- Where a cable leaves a gripper's cable box, this piece must stop pulls from reaching the plug inside and keep the cable from kinking at the edge.
- Datum: cable axis, Z 0 at the outside of the box wall, Z outward.
- Cable: round jacket, 5 mm diameter.
- Box wall: 2 mm thick, with a slot 7.8 mm wide at the cable axis, widening to 8 mm at its open end. The slot is round-ended about the cable axis and open toward the gripper's flat side, 7.5 mm from that axis.
- The box is placed over the cable and screwed to that flat side, which closes the slot.
- Loads: tugs during fitting, and bending in any direction as the machine moves.
- Dry room; no gap of 1 mm may stay open in the slot.
- 2,000 a year, one on each cable.

A grip that cannot slip along the jacket is easiest to get by moulding the piece onto the cable. I use TPU, which bends with it, in a mould parted along the cable and closing on the jacket.

A neck 7.6 mm wide and 2.3 mm long sits in the slot. Its tongue runs on to the gripper's flat side and fills the slot, leaving 0.1 to 0.2 mm at each side. Inside the wall a collar, 10.4 mm across and 1.4 mm thick, takes the pull; outside, the 12 mm root of the cone stops the cable from being pushed in.

The cone is 15 mm long and tapers to 9 mm. Five rows of slots, 1.2 mm high at 2.5 mm pitch, cut it down to a sleeve of 6.6 mm. Each row leaves two webs 1.6 mm wide, at right angles to those of the next row, so the piece bends in every direction and spreads the curve over its length.

The model, in build123d:

```python
"""Strain relief. Moulded onto the cable's jacket; its collar passes a pull to the cable box."""

from build123d import *

CABLE_D = 5
CABLE_X = 7.5
RELIEF_L, RELIEF_BASE_D, RELIEF_TIP_D, SLEEVE_D = 15, 12, 9, 6.6
SLOTS, SLOT_Z, SLOT_PITCH, SLOT_H, WEB_W = 5, 2.3, 2.5, 1.2, 1.6
RELIEF_NECK_D, RELIEF_NECK_H, COLLAR_D, COLLAR_H = 7.6, 2.3, 10.4, 1.4
ON_BASE = (Align.CENTER, Align.CENTER, Align.MIN)
ON_TOP = (Align.CENTER, Align.CENTER, Align.MAX)
CUT = Mode.SUBTRACT

with BuildPart() as relief:
    Cone(RELIEF_BASE_D / 2, RELIEF_TIP_D / 2, RELIEF_L, align=ON_BASE)
    for row in range(SLOTS):  # the webs of each row stand at right angles to the last
        with BuildSketch(Plane.XY.offset(SLOT_Z + row * SLOT_PITCH - SLOT_H / 2)):
            Circle(RELIEF_BASE_D / 2)
            Circle(SLEEVE_D / 2, mode=CUT)
            Rectangle(WEB_W, RELIEF_BASE_D + 1, rotation=90 * row, mode=CUT)
        extrude(amount=SLOT_H, mode=CUT)
    with BuildSketch():  # neck, with a tongue that fills the box's slot
        Circle(RELIEF_NECK_D / 2)
        Rectangle(CABLE_X, RELIEF_NECK_D, align=(Align.MIN, Align.CENTER))
    extrude(amount=-RELIEF_NECK_H)
    with Locations((0, 0, -RELIEF_NECK_H)):
        Cylinder(COLLAR_D / 2, COLLAR_H, align=ON_TOP)
    Cylinder(CABLE_D / 2, 2 * RELIEF_L, mode=CUT)

result = relief.part
```
